Two thick steel plates in a coil inserting machine have to stay parallel, 215 mm apart, while the machine's thrust tries to pull them apart. Four identical posts join them, at the corners of a rectangle 190 x 382 centred on the thrust.

- Thrust is 6 kN along the posts, shared evenly: 1.5 kN of tension each, once per stator.
- Rear plate: an M12 screw comes through at each post and reaches 22 mm into it.
- Front plate, lower two posts: an M12 screw comes through and reaches 23 mm in.
- Front plate, upper two posts: a fixed M12 stud stands 24 mm out, and the post has to be turned onto it and tightened by hand tool.
- The holes for the screws in the plates are 13.5 in diameter.
- The posts are fitted on the bench, front plate first. Indoor air with some oil.
- 60 machines a year, so 240 posts.

All four posts have to be the same length, or the plates won't be parallel. A round bar faced at both ends does that simply: bright C45, 31.75 in diameter, cut to 215 on the lathe and blackened. The bright surface needs no turning.

Both ends have an M12 thread, 27 deep. That takes the longest of the three, the 24 mm stud, so one post fits all four places.

Two flats, 27 apart and 25 long, take a spanner for the posts that go onto studs. They start 50 mm from one end, beyond the drilled hole, which ends at 32.

Strength isn't what limits it. Round the thread the stress is 1,500 / 679 mm2 = 2.2 MPa, and the post stretches 1,500 x 215 / (792 x 210,000) = 0.002 mm. The thickness goes into the end faces: with a 1 mm chamfer they are 29.75 across, and seat squarely round the 13.5 holes.

CAD program (FreeCAD, mm):

```python
"""Tie post."""

import FreeCAD as App
import Part
from FreeCAD import Vector

Z = Vector(0, 0, 1)

PITCH = {3: 0.5, 4: 0.7, 5: 0.8, 6: 1, 8: 1.25, 10: 1.5, 12: 1.75, 16: 2}
FACE_T = 30
POST_D = 31.75
POST_FLATS = 27
POST_FLAT_Z = (50, 75)
SUPPORT_Z = -245


def barrel(d, start, end, edge=0.5):
    """A round on the z axis with chamfered ends."""
    r = d / 2
    corners = [(0, start), (r - edge, start), (r, start + edge), (r, end - edge), (r - edge, end), (0, end)]
    points = [Vector(x, 0, z) for x, z in corners]
    profile = Part.Face(Part.makePolygon(points + points[:1]))
    return profile.revolve(Vector(0, 0, 0), Z, 360)


def tap(m, point, way, depth):
    """Blind threads, drilled three pitches deeper."""
    return [
        Part.makeCylinder((m - PITCH[m]) / 2, depth + 3 * PITCH[m], point, way),
        Part.makeCylinder(m / 2, depth, point, way),
    ]


length = -SUPPORT_Z - FACE_T
post = barrel(POST_D, 0, length, 1)
for tool in tap(12, Vector(0, 0, 0), Z, 27) + tap(12, Vector(0, 0, length), -Z, 27):
    post = post.cut(tool)

start, end = POST_FLAT_Z
flat = Part.makeBox(20 - POST_FLATS / 2, 24, end - start, Vector(POST_FLATS / 2, -12, start))
post = post.cut(flat).cut(flat.rotated(Vector(0, 0, 0), Z, 180))

result = post.removeSplitter()
Part.show(result)
```
